- Backbone of a 5 m welded survey boat, from the transom to the payload bay. Six a year.
- Datum: the point on the centre line where the transom's inside meets the bottom's inside. Forward and up are positive.
- Two bottom plates, 4.76 mm thick, meet at the datum's height and rise 13° to each side. The transom leans 9° aft going up. The bay's end wall stands at 2,492 mm.
- Bulkheads cross at 417 and 1,289 mm, frames at 889, 1,689, 2,089 and 2,489 mm; all are slotted to suit.
- Bilge pumps stand on the port side only, at 739 and 1,489 mm. The tank aft of 417 mm drains on one side only, at its bulkhead.
- At worst, half of the 930 kg boat rests on one trailer roller: 4.6 kN.
- Room: 50 mm below the datum, 200 mm above. Salt water outside.

The keel must join two bottom plates, carry the boat on a roller and still let bilge water cross. One flat bar of 7.94 mm 5052-H32 does all three, laser cut from plate.

It reaches 35 mm below the bottom and 60 mm above, 95 mm in all. The longest bay is 472 mm, so a roller gives 4,600 x 0.472 / 4 = 543 N m. On 11,900 mm3 that is 45 MPa, with no help counted from the plating.

Three 20 mm limber holes sit just aft of the first bulkhead and 100 mm ahead of each pump. Their centres are 18 mm above the bottom line, close to mid-height of the bar, where bending stress is lowest.

The aft end is cut to the transom's 9°. The long edges are broken 0.5 mm for hands and slings; the ends stay square where they become weld seams. But the lowest 30 mm of the aft end and 25 mm of the fore end stand free under the hull, and square laser-cut edges there would cut hands and chafe slings. So the lowest 30 mm of both ends are broken 0.5 mm too, with their bottom corners. At the fore end the upper 5 mm of that go under the weld.

CAD program (build123d, mm):

```python
"""Aft keel. x is forward, y up, z to starboard from the port face; the brief's datum lies at x = 111.1, y = 360, z = 3.97."""

from math import radians, tan
from build123d import *

def tand(a):
    return tan(radians(a))


SKIN = 3.04
KEEL_T = 7.94
EDGE_BREAK = 0.5  # on the four long edges and the free part of the ends
KNUCKLE_Z = 1030
TRANSOM_Y = 5
FLARE = 9
BOW_Y = 3860
KEEL_Z = 360
KEEL_BELOW, KEEL_ABOVE = 35, 60
FREE_END = 30  # the lowest part of both ends, under the weld seams
WELL_Y = 528
FRAME_Y = (1000, 1800, 2200, 2600, 3200, 3560)
BAY_Y = (FRAME_Y[3] + SKIN, FRAME_Y[4])
BILGE_Y = (850, 1600, 3680)
LIMBER_Y, LIMBER_Z, LIMBER_D = (WELL_Y - 40, *[y + 100 for y in BILGE_Y], BOW_Y + 40), KEEL_Z + 18, 20  # through the keel
CUT = Mode.SUBTRACT


def transom_y(z):
    return TRANSOM_Y + (KNUCKLE_Z - z) * tand(FLARE)


def rod(d, z0, z1, at=((0, 0),), mode=Mode.ADD, on=Plane.XY):
    with BuildSketch(on.offset(z0)) as section:
        with Locations(*at):
            Circle(d / 2)
    extrude(section.sketch, z1 - z0, dir=on.z_dir, mode=mode)


def bore(d, z0, z1, at=((0, 0),), on=Plane.XY):
    rod(d, z0, z1, at, CUT, on)


def prism(outline, z0, z1, r=0, mode=Mode.ADD, on=Plane.XY):
    with BuildSketch(on.offset(z0)) as section:
        Polygon(*outline, align=None)
        if r:
            fillet(section.vertices(), r)
    extrude(section.sketch, z1 - z0, dir=on.z_dir, mode=mode)


low, high = KEEL_Z - KEEL_BELOW, KEEL_Z + KEEL_ABOVE
seam = low + FREE_END
with BuildPart() as part:
    prism([(transom_y(low), low), (BAY_Y[0], low), (BAY_Y[0], seam), (transom_y(seam), seam)], 0, KEEL_T)
    chamfer(part.edges().sort_by(Axis.Y)[:-4], EDGE_BREAK)  # all but the top four, where the rest of the bar joins on
    prism([(transom_y(seam), seam), (BAY_Y[0], seam), (BAY_Y[0], high), (transom_y(high), high)], 0, KEEL_T)
    bore(LIMBER_D, 0, KEEL_T, [(y, LIMBER_Z) for y in LIMBER_Y if y < BAY_Y[0]])
    chamfer(part.edges().filter_by(Axis.X).sort_by(Axis.Y)[-2:], EDGE_BREAK)  # the upper long edges

result = part.part
```
